A model aircraft's pushrod, a 0.7 mm wire, hooks into this lever on top of a micro servo, 10 mm from the shaft; owners also want smaller throws and a choice of starting angle. The lever sits on a shaft with 15 spline teeth, 4 mm over the tips and 3.5 mm at the roots, whose end face lies 2 mm above the lever's lower end, and a 1.7 mm screw with a 3 mm head holds it down. A fixed cap, 2.3 mm across and 6 mm from the axis, rises as high as that lower end, and the lever sweeps over it. A stall pulls with 16.7 N at 10 mm. The lever is pushed on by hand, outdoors if need be, and 100,000 are needed each year.

Four arms in a cross give five throws: holes at 5, 7.5 and 10 mm on the long pair, 4 and 6.5 mm on the short pair. Fifteen teeth and two equal long arms set a long arm in steps of 12°.

The arms are 3.1 mm wide and 1.2 mm thick. Where the root blend ends, 16.7 N x 6.85 mm over a section modulus of 1.92 mm³ gives 60 MPa, so I mould it in glass-filled nylon. The arms start 1.85 mm above the hub's lower end and clear the cap.

The spline is 0.02 mm tight and has a cone at its mouth to find the teeth. The hub shoulders on the end of the shaft, with 0.8 mm of material under the screw's sunk seat. Holes of 0.8 mm leave the wire 0.1 mm of play. The mould needs no slides.

The part in build123d (millimetres):

```python
"""Horn."""

from math import cos, radians, sin
from build123d import *

SLIP = 0.05  # a side, by which the cone at the mouth starts outside the spline's tips and ends inside its roots
LEAD_IN = 0.2
DIMPLE_DEPTH = 0.2
SPLINE_TEETH, SPLINE_D, SPLINE_ROOT_D, SPLINE_Z, SPLINE_GRIP = 15, 4, 3.5, 26.5, 0.02
HORN_Z, HUB_D, ARM_Z, ARM_T, ARM_W, ARM_BLEND = 24.5, 6, 26.35, 1.2, 3.1, 1.6
LONG_SPAN, SHORT_SPAN, TIP_R = 23.5, 16.4, 1.4
LONG_HOLES, SHORT_HOLES, LINK_HOLE_D, INDEX_R = (5, 7.5, 10), (4, 6.5), 0.8, 2.8
HEAD_SEAT_D, HEAD_SEAT_DEPTH, HORN_HOLE_D = 3.3, 0.25, 1.8


def polar(r, angle):
    return r * cos(radians(angle)), r * sin(radians(angle))


def level(z, x=0):
    return Plane.XY.shift_origin((x, 0, 0)).offset(z)


def spline_teeth(grow=0):
    step = 360 / SPLINE_TEETH
    tooth = [(SPLINE_ROOT_D, -0.42), (SPLINE_D, -0.14), (SPLINE_D, 0.14), (SPLINE_ROOT_D, 0.42)]
    with BuildSketch() as spline:
        Polygon(*(polar(d / 2 + grow, (k + part) * step) for k in range(SPLINE_TEETH) for d, part in tooth), align=None)
    return spline.sketch


def rims(part, z, d):
    """The circular edges of diameter d at height z."""
    return [e for e in part.edges().filter_by(GeomType.CIRCLE) if abs(e.center().Z - z) < 1e-4 and abs(2 * e.radius - d) < 1e-3]


UP = (Align.CENTER, Align.CENTER, Align.MIN)
DOWN = (Align.CENTER, Align.CENTER, Align.MAX)

top = ARM_Z + ARM_T - HORN_Z
with BuildPart() as horn:
    with BuildSketch(level(ARM_Z - HORN_Z)) as arms:
        RectangleRounded(LONG_SPAN, ARM_W, TIP_R)
        RectangleRounded(ARM_W, SHORT_SPAN, TIP_R)
        fillet(arms.vertices().sort_by_distance((0, 0, 0))[:4], ARM_BLEND)
    extrude(amount=ARM_T)
    fillet(horn.faces().sort_by(Axis.Z)[-1].edges(), LEAD_IN)
    Cylinder(HUB_D / 2, ARM_Z - HORN_Z, align=UP)
    fillet(rims(horn, 0, HUB_D), LEAD_IN)
    with Locations(*((side * r, 0) for r in LONG_HOLES for side in (-1, 1)), *((0, side * r) for r in SHORT_HOLES for side in (-1, 1))):
        Cylinder(LINK_HOLE_D / 2, top, align=UP, mode=Mode.SUBTRACT)
    extrude(spline_teeth(-SPLINE_GRIP / 2), amount=SPLINE_Z - HORN_Z, mode=Mode.SUBTRACT)
    Cone(SPLINE_D / 2 + SLIP, SPLINE_ROOT_D / 2 - SLIP, 2 * LEAD_IN, align=UP, mode=Mode.SUBTRACT)
    Cylinder(HORN_HOLE_D / 2, top, align=UP, mode=Mode.SUBTRACT)
    with Locations((0, 0, top)):
        Cylinder(HEAD_SEAT_D / 2, HEAD_SEAT_DEPTH, align=DOWN, mode=Mode.SUBTRACT)
    with Locations((INDEX_R, 0, top)):
        Cylinder(LINK_HOLE_D / 2, DIMPLE_DEPTH, align=DOWN, mode=Mode.SUBTRACT)

result = horn.part
```
